Design the member that joins the elbow and wrist ends of a small robot's forearm and carries a lead between them. At each end it meets a flat 2 mm clamp plate; the two faces are 64 mm apart. M3 × 10 screws come through each plate on a 14 × 14 mm square about the beam's axis, and the lead passes a central opening 6 mm wide and 11 mm high. The lead is 1.3 mm thick, with plugs of 8.6 × 4.1 mm already fitted, and must go in from above. A snap-in cover, 7.6 mm wide and 1 mm thick, closes its way; the cover's barbed legs grip a neck 6.4 mm wide and 7 mm deep, and need 7.4 mm behind it. Bending is at most 2.0 N m in the vertical plane. The section may be 23 mm wide and 25 mm high. 1,500 a year, used in dry rooms.

Everything this piece needs along its length is constant, so I extrude it in 6063, saw it to 64 mm and tap the ends. One small die gives screw ports, lead channel and snap neck together.

The section is 20 × 20 mm. A channel 8 mm wide opens upward over a 2 mm floor, and narrows to 6.4 mm where the cover snaps in. A plug passes that neck on its side, so the lead is laid in and not threaded through. The cover lies in a recess, 0.4 mm below the top.

Each flank is hollow with 1.3 mm walls. The two outer walls alone give 2 × 1.3 × 20² / 6 = 173 mm³, so 2.0 N m makes at most 12 MPa.

The four ports are tapped M3, 10 mm deep at each end. The screws use 8 mm of that, and 1.5 mm of metal stays between thread and outside.

The part in build123d (millimetres):

```python
"""Forearm beam."""

from build123d import *

FORE_LENGTH = 145
SHEET = 2
M3_CORE = 2.5
BEAM_DEPTH = 20
FORE_WIDTH = 20
BEAM_WALL = 1.3
BEAM_THREAD = 10
FORE_PORTS = (14, 14)
PORT_BOSS = 6
FORE_CHANNEL = 8
BEAD_X, BEAD_R, BEAD_HEIGHT, GROOVE_BLEND = -6.5, 3, 0.8, 0.5  # only for a section with a groove in its underside too; this beam has none
COVER_T = 1
COVER_SINK = 0.4
COVER_LEG = 7
NECK = 0.8
CLAMP_END = 40.5
FORE_BEAM = FORE_LENGTH - 2 * CLAMP_END
SIDES = (-1, 1)


def grid(a, b):
    return [(i * a / 2, j * b / 2) for i in SIDES for j in SIDES]


def beam_section(width, ports, channel, floor, groove):
    """Two hollow flanks with screw ports, and between them a channel that opens toward +x and takes a cover."""
    half, ledge = channel / 2, BEAM_DEPTH / 2 - COVER_SINK - COVER_T
    flank = [(floor, half), (ledge - COVER_LEG, half), (ledge - COVER_LEG, half - NECK), (ledge, half - NECK), (ledge, half), (BEAM_DEPTH / 2, half)]
    with BuildSketch() as section:
        RectangleRounded(BEAM_DEPTH, width, 1)
        Polygon(*[(x, -y) for x, y in flank], *flank[::-1], align=None, mode=Mode.SUBTRACT)
        if groove:
            with Locations((-BEAM_DEPTH / 2, 0)):
                Rectangle(2 * groove, channel, mode=Mode.SUBTRACT)
            fillet([v for v in section.vertices().group_by(Axis.X)[0] if abs(v.Y) < half + GROOVE_BLEND], GROOVE_BLEND)
            with Locations(*[(BEAD_X, s * (half + BEAD_R - BEAD_HEIGHT)) for s in SIDES]):
                Circle(BEAD_R)
            inner, outer = half + BEAM_WALL, (ports[1] - PORT_BOSS) / 2  # the hollows run on beside the ports
            with Locations(*[(0, s * (inner + outer) / 2) for s in SIDES]):
                RectangleRounded(BEAM_DEPTH - 2 * BEAM_WALL, outer - inner, 0.5, mode=Mode.SUBTRACT)
        with Locations(*[(0, s * (width + channel) / 4) for s in SIDES]):
            RectangleRounded(ports[0] - PORT_BOSS, (width - channel) / 2 - 2 * BEAM_WALL, 1, mode=Mode.SUBTRACT)
        with Locations(*grid(*ports)):
            Circle(M3_CORE / 2, mode=Mode.SUBTRACT)
    return section.sketch


def fore_section():
    return beam_section(FORE_WIDTH, FORE_PORTS, FORE_CHANNEL, SHEET - BEAM_DEPTH / 2, 0)


with BuildPart() as beam:
    extrude(fore_section(), amount=FORE_BEAM)
    with Locations(*[(x, y, z) for x, y in grid(*FORE_PORTS) for z in (0, FORE_BEAM)]):
        Cylinder(3 / 2, 2 * BEAM_THREAD, mode=Mode.SUBTRACT)

result = beam.part
```
